- Turns an underwater vehicle's fin shaft from a servo beside it. It works dry, inside the hull. 48 a year.
- Datum: the hull's axis; the shaft points outward from it.
- Mating gear: module 1, 32 teeth, 20°, each tooth thinned by 0.075, between 32 and 38 mm from the axis, its centre 32 mm to the side.
- Shaft: 6.96 mm across the flats (each within 0.01) of a square cut on 9 mm round, up to 46 mm from the axis. From there the round widens evenly, from 9 mm to 10 at 47.5. It is pushed in from outside, unseen, after the gear is in place. A clip on the shaft holds the gear's inner face at 32.
- Housing: a bore of 45.5 mm radius round the hull's axis, with an 11.2 mm hole on the shaft's line.
- Torque: 3.2 N m at peak, both ways, over ±30°.
- Any gear must slide on any shaft.

Blind assembly shapes this gear as much as its torque does. With nothing to hold it, it would hang off centre while the shaft comes in. So its hub ends in an 11 mm pilot that enters the housing's hole by 0.9, and a 9.4 mm mouth with a cone guides the square.

At 3.2 N m the teeth carry 3.2 / 0.016 = 200 N. On a 6 mm face that is about 200 / (6 x 1 x 0.36) = 93 MPa, well within hard-drawn brass. Thirty-two teeth match the mate at the given centres, thinned for 0.15 of backlash.

The 14 mm hub gives the square about 11 mm of grip, against 6 in the toothed disc alone. The edge of its shoulder stays about 0.35 clear of the housing's bore.

C360 turns, hobs and broaches easily. The square is 7.00 with each flat within 0.01, so even at the limits, 6.98 on 6.98, it just passes over the shaft.

The model, in CadQuery:

```python
"""Fin gear. Its inner face lies on z = 0, 32 from the hull's axis, and z points outward along the shaft."""

import math
import cadquery as cq

SQUARE = 7
MODULE, TEETH, BACKLASH, GEAR_Z, GEAR_W, GEAR_HUB_D, GEAR_HUB_TOP = 1, 32, 0.15, 32, 6, 14, 44.6
GEAR_PILOT_D, GEAR_PILOT_TOP, GEAR_MOUTH_D, GEAR_MOUTH_L = 11, 46.4, 9.4, 2


def gear_outline():
    """Involute teeth of 20 degrees, the first on +x."""
    pitch_r = MODULE * TEETH / 2
    base_r, root_r, tip_r = pitch_r * math.cos(math.radians(20)), pitch_r - 1.25 * MODULE, pitch_r + MODULE

    def involute(r):
        a = math.acos(min(base_r / r, 1))
        return math.tan(a) - a

    def half(r):
        return (math.pi * MODULE - BACKLASH) / 4 / pitch_r + involute(pitch_r) - involute(r)

    def at(r, side, k):
        angle = k * 2 * math.pi / TEETH + side * half(r)
        return r * math.cos(angle), r * math.sin(angle)

    outline = cq.Workplane("XY").moveTo(*at(root_r, -1, 0))
    for k in range(TEETH):
        outline = (
            outline.lineTo(*at(base_r, -1, k))
            .threePointArc(at(pitch_r, -1, k), at(tip_r, -1, k))
            .lineTo(*at(tip_r, 1, k))
            .threePointArc(at(pitch_r, 1, k), at(base_r, 1, k))
            .lineTo(*at(root_r, 1, k))
            .lineTo(*at(root_r, -1, k + 1))
        )
    return outline.close()


def fin_gear_funnel(bore_d):
    """Its pilot seats in the housing, in line with the shaft, and a funnel leads the shaft's square in."""
    top = GEAR_PILOT_TOP - GEAR_Z
    funnel = top - GEAR_MOUTH_L
    bottom = funnel - (GEAR_MOUTH_D - bore_d) / 2
    return (
        cq.Workplane("XZ")
        .polyline([(0, bottom), (bore_d / 2, bottom), (GEAR_MOUTH_D / 2, funnel), (GEAR_MOUTH_D / 2, top), (0, top)])
        .close()
        .revolve(360, (0, 0), (0, 1))
    )


gear = (
    gear_outline()
    .extrude(GEAR_W)
    .faces(">Z").workplane()
    .circle(GEAR_HUB_D / 2).extrude(GEAR_HUB_TOP - GEAR_Z - GEAR_W)
    .faces(">Z").workplane()
    .circle(GEAR_PILOT_D / 2).extrude(GEAR_PILOT_TOP - GEAR_HUB_TOP)
    .faces(">Z").edges().chamfer(0.3)
    .cut(fin_gear_funnel(SQUARE - 1))
    .cut(cq.Workplane("XY").box(SQUARE, SQUARE, GEAR_PILOT_TOP))
)

result = gear
```
